We need the live axle for a two-wheeled lawn spreader, 20,000 a year. Positions are from its middle, plus toward the driven wheel.

- It turns in plain nylon bushes, bore 13.1 mm, carried by the frame at ±140.5.
- The wheels have 13 mm bores. Their hubs run from 159 to 205 on each side, and each wheel's load of 177 N acts at ±209.
- The driven hub is cross-pinned at +168 with a 4 mm pin.
- The other wheel idles. A washer outside its hub ends at -207.7, and a 2 mm split pin must hold it.
- A gear takes its drive through a 3 x 3 x 20 mm key centred at -14.2, at 2 N m.

It lives in wet salt and fertilizer, and the bushes get no grease.

Paint or zinc would wear off in dry bushes, so the axle is 304 stainless. I use stock 12.7 x 2.5 mm tube: against a solid bar it gives up about 13% of the bending strength and saves 37% of the metal.

Between the bushes the moment is 177 N x 68.5 mm, or 12.1 N m, which puts 70 MPa in the plain tube. A cross hole for the gear would cut both walls there. The key seat is only 1.8 mm deep in one wall, and the stress at it is about 83 MPa before any notch effect, against a yield of some 205 MPa. But the axle turns under its load, so this stress reverses at every turn, and fatigue decides rather than yield. A notch factor of about 2 brings it to some 170 MPa, against a fatigue limit of about 240 MPa for 304 in clean air. Salt lowers that limit by an amount I can't work out, so the margin of 1.4 is not proven here: a loaded axle must be run in wet salt and fertilizer before release.

The 4 mm hole sits inside the driven hub, where the moment has fallen to about 7 N m; that gives roughly 75 MPa before any notch effect. This stress reverses too, and a notch factor of about 2 brings it to some 150 MPa, close to that at the key seat. So the axle must be run with its load on the wheels and the driven hub pinned, to test this hole as well. The 2 mm hole is at -209, just outside the washer, and the tube ends 4 mm beyond it. It is sawn to 426 mm, cross-drilled in a jig and milled for the key.

CAD program (FreeCAD, mm):

```python
"""Axle."""

import FreeCAD as App
import Part
from FreeCAD import Vector

HUB_PIN = -41
WHEEL_Y = 209
AXLE_D = 12.7
AXLE_WALL = 2.5
AXLE_END = 213
KEY = 3
KEY_L = 20
KEY_SEAT = 1.8
DRIVE_PIN, SPLIT_PIN = 4, 2  # the right wheel drives, the left one idles
GEAR_FRONT = -14.2


def cross_hole(z, d):
    return Part.makeCylinder(d / 2, 2 * AXLE_D, Vector(-AXLE_D, 0, z), Vector(1, 0, 0))


x = AXLE_D / 2 - KEY_SEAT
r = KEY / 2
bottom = GEAR_FRONT - KEY_L / 2
top = GEAR_FRONT + KEY_L / 2
p1 = Vector(x, -r, bottom + r)
p2 = Vector(x, r, bottom + r)
p3 = Vector(x, r, top - r)
p4 = Vector(x, -r, top - r)
outline = Part.Wire([
    Part.Arc(p1, Vector(x, 0, bottom), p2).toShape(),
    Part.LineSegment(p2, p3).toShape(),
    Part.Arc(p3, Vector(x, 0, top), p4).toShape(),
    Part.LineSegment(p4, p1).toShape(),
])
key_seat = Part.Face(outline).extrude(Vector(KEY, 0, 0))

start = Vector(0, 0, -AXLE_END)
axle = Part.makeCylinder(AXLE_D / 2, 2 * AXLE_END, start)
axle = axle.cut(Part.makeCylinder(AXLE_D / 2 - AXLE_WALL, 2 * AXLE_END, start))
axle = axle.cut(cross_hole(WHEEL_Y + HUB_PIN, DRIVE_PIN))
axle = axle.cut(cross_hole(-WHEEL_Y, SPLIT_PIN))
axle = axle.cut(key_seat)

result = axle
Part.show(result)
```
